- Holds a hard ABS block on the outside of a cloth glove, from the inside. Sewing through the block isn't possible.
- Datum: the block's underside, midway between its two holes.
- Holes in the block: 2.4 mm, 6.5 mm apart, opening to 2.7 mm over the first 0.3 mm. They are 5 mm deep in most blocks and 3 mm in the shallowest.
- The smallest block has a foot of 14.5 x 6 mm.
- Cloth between: 1.5 mm neoprene with punched 3 mm holes. The block presses 0.2 mm into it.
- The user's skin lies against the inside. Nothing may stand more than 1 mm proud there.
- Pull: up to 10 N at one hole.
- Needed: 1,260,000 a year.

More than a million a year, each to be joined in one stroke, points to an injection-moulded plate with two studs, welded ultrasonically. It is ABS because the block is.

Each stud has a 2.2 mm pilot that finds the 2.4 mm hole. Behind it a band of 2.7 mm, 1.5 mm long, melts in. Past the hole's lead-in the weld has about π x 2.55 x 1.2 = 10 mm2, so 10 N load it with 1 MPa. The stud is 2.8 mm long, to fit the 3 mm hole.

Shoulders of 3 mm fill the punched holes and stop the plate 0.8 mm below the block. The cloth is squeezed to that, and the 1.1 mm plate stands only 0.6 mm proud. The plate is 12 x 5.5 mm, inside the smallest foot, and its edge toward the skin has a 0.6 mm radius.

The model, in build123d:

```python
"""Rivet plate. Its origin is where the studs' shoulders meet the block; the edge toward the skin is round"""

from build123d import *

LEAD_IN = 0.3
RIVET_PITCH = 6.5
PUNCHED_D = 3
RIVET_GRIP = 0.8
STUD_D = 2.4
STUD_L = 2.8
PLATE_W = 5.5
PLATE_T = 1.1
WELD_TIGHT, WELD_PILOT_PLAY, WELD_RAMP = 0.3, 0.2, 0.15
STUD_WELD_L = 1.5
STUD_SPOTS = [Pos(0, side * RIVET_PITCH / 2) for side in (-1, 1)]


def shear_joint(hole, length, band):
    """The (x, diameter) points of a peg that is welded into this hole, from its shoulder to its tip"""
    tight, pilot = hole + WELD_TIGHT, hole - WELD_PILOT_PLAY
    return [(0, tight), (band, tight), (band + WELD_RAMP, pilot), (length - LEAD_IN, pilot), (length, pilot - 2 * LEAD_IN)]


def turned(profile):
    """A body about x from (x, diameter) points."""
    with BuildPart() as body:
        with BuildSketch():
            Polygon((profile[0][0], 0), (profile[-1][0], 0), *[(x, d / 2) for x, d in profile[::-1]], align=None)
        revolve(axis=Axis.X)
    return body.part


with BuildPart() as plate:
    with BuildSketch(Plane.XY.offset(-RIVET_GRIP)):
        SlotCenterToCenter(RIVET_PITCH, PLATE_W, rotation=90)
    extrude(amount=-PLATE_T)
    fillet(plate.edges().group_by(Axis.Z)[0], 0.6)
    with Locations(*STUD_SPOTS):
        add(Rot(0, -90, 0) * turned([(-RIVET_GRIP, PUNCHED_D), (0, PUNCHED_D), *shear_joint(STUD_D, STUD_L, STUD_WELD_L)]))

result = plate.part
```
